Underwater, a propeller pod hangs from a stainless 316 tube of 25 mm. Your piece is welded to the tube's foot and bolts it to the pod, watertight.

Datum: the tube's axis on the pod's flat. That flat is 41 mm wide and lies between shoulders 59 mm apart along the pod; sideways there is free space. It has four M5 threads at (±16, ±21) mm, the longer spacing along the pod, and an O-ring groove from 28 to 34 mm diameter, 1.5 mm deep, for a 2 mm cord. The tube has a flat to starboard, 11.9 mm from its axis and 6 mm long, which must set the pod's heading. Its end stays 1 mm above the pod's flat.

Steering twists the joint with 15 N·m, and 130 N acts 32 mm below it. Sixty a year.

It is welded to 316 and lives in salt water, so it is 316 too. The outline is laser-cut from 8 mm plate.

Welding pulls a plate out of flat, and an O-ring would leak there. So the sealing side is faced after welding, from 8 to 7 mm. The tube's end stays 1 mm behind that face, out of the cutter's way.

The plate is 42 × 58 mm: it fits between the shoulders and overhangs the flat by 0.5 mm on each side. It covers the groove with at least 4 mm to spare outside it and 1.35 mm inside. The hole is 25.3 mm with a flat 12 mm from the axis, which leaves 0.1 mm to the tube's own flat. Left loose, the tube could still turn by 1.6° either way, or by 4° if it sat hard to port. So it is pressed to starboard, flat against flat, while it is tacked, and that sets the heading.

The four screws stand 26.4 mm from the axis, so 15 N·m puts only about 140 N across each.

CAD program (build123d, mm):

```python
"""Tube flange."""

from build123d import *

def grid(across, along):
    """The corners of a centred rectangle."""
    return [(x * across / 2, y * along / 2) for y in (-1, 1) for x in (-1, 1)]


CLEAR = {3: 3.4, 4: 4.5, 5: 5.5, 6: 6.6}
TUBE_D = 25
TUBE_WALL = 2
TUBE_FLAT = 0.6
TUBE_FLANGE = (42, 58)
TUBE_FLANGE_SCREWS = grid(32, 42)
TUBE_FLANGE_T = 7


def pierce(points, d):
    """Round holes in a sketch."""
    with Locations(*points):
        Circle(d / 2, mode=Mode.SUBTRACT)


def tube_flange_outline():
    with BuildSketch(mode=Mode.PRIVATE) as outline:
        RectangleRounded(*TUBE_FLANGE, 6)
        pierce([(0, 0)], TUBE_D + 0.3)
        with Locations((TUBE_D / 2 - TUBE_FLAT + 0.1, 0)):
            Rectangle(TUBE_WALL, TUBE_D, align=(Align.MIN, Align.CENTER))  # meets the tube's flat
        pierce(TUBE_FLANGE_SCREWS, CLEAR[5])
    return outline.face()


with BuildPart() as plate:
    extrude(tube_flange_outline(), TUBE_FLANGE_T)

result = plate.part
```
